- Centre of the idler wheel at the front of a rubber track.
- Datum: the wheel's middle plane and axis.
- Bearings: two sealed 6204 (20 × 47 × 14), outer faces 23.5 mm each side of the middle, on a fixed axle that is 25 mm thick between them.
- Dirt shields, 56 mm across, stand still outside the bearings. Their inner faces are 27.5 mm from the middle.
- The wheel's steel disc, 4 mm thick, joins the hub at the middle plane. Openings in the disc begin 42 mm from the axis.
- Load: up to 3.5 kN radially, at about 80 rpm.
- Runs in mud, wet grass and grit.
- Two a machine, so 300 a year.

The disc is steel and has to be welded on, so the hub is weldable S235, turned from thick tube. Heat from that weld mustn't distort the bearing seats. I put the most metal where the disc sits: the bore narrows to 30 mm there, which leaves a 14 mm wall over the middle 15 mm and still clears the axle. That wall lessens the distortion but can't rule it out, and the seats' tolerance is only 0.025 mm. So leave 0.5 mm on their diameter, and bore them to size after the disc is welded on.

Outside, the hub is 58 mm across and 52 long. Each seat is bored to 46.98 mm for a press fit, since the outer ring turns with the wheel, and has 5.5 mm of wall round it. The shoulder behind it opens to 41 mm over 2 mm, so it touches only the outer ring.

The ends reach 2.5 mm past the bearings and stop 1.5 mm short of the shields. That narrow gap keeps long grass off the seals. A chamfer leads each bearing in.

The part in CadQuery (millimetres):

```python
"""Idler hub."""

import cadquery as cq

PLAY = 1  # the wheel with its shields is this much narrower than the fork that holds it
IDLER_HUB_D = 58
WHEEL_BEARING = (20, 47, 14)
WHEEL_SEAT_D = 46.98
WHEEL_RELIEF_D, WHEEL_BORE, WHEEL_LIP = 41, 30, 2.5
COLLAR_L = 6
FORK_IN = 60
IDLER_SPAN = FORK_IN - PLAY


def bearing_seat(span):
    """How far from the middle of a wheel its bearings seat, when it is span wide over its dirt shields."""
    return span / 2 - COLLAR_L - WHEEL_BEARING[2]


def wheel_end(span):
    return span / 2 - COLLAR_L + WHEEL_LIP


def wheel_bore(span):
    """The room for two 6204 bearings and the axle."""
    inner, end = bearing_seat(span), wheel_end(span)
    half = [(WHEEL_BORE, inner - 2), (WHEEL_RELIEF_D, inner - 2), (WHEEL_RELIEF_D, inner), (WHEEL_SEAT_D, inner), (WHEEL_SEAT_D, end - 1), (WHEEL_SEAT_D + 2, end), (0, end)]
    points = [(d / 2, z) for d, z in half] + [(d / 2, -z) for d, z in half[::-1]]
    return cq.Workplane("XZ").polyline(points).close().revolve(360, (0, 0), (0, 1))


end = wheel_end(IDLER_SPAN)
hub = (
    cq.Workplane("XY")
    .circle(IDLER_HUB_D / 2)
    .extrude(end, both=True)
    .faces("<Z or >Z")
    .edges()
    .chamfer(1)
    .cut(wheel_bore(IDLER_SPAN))
)

result = hub
```
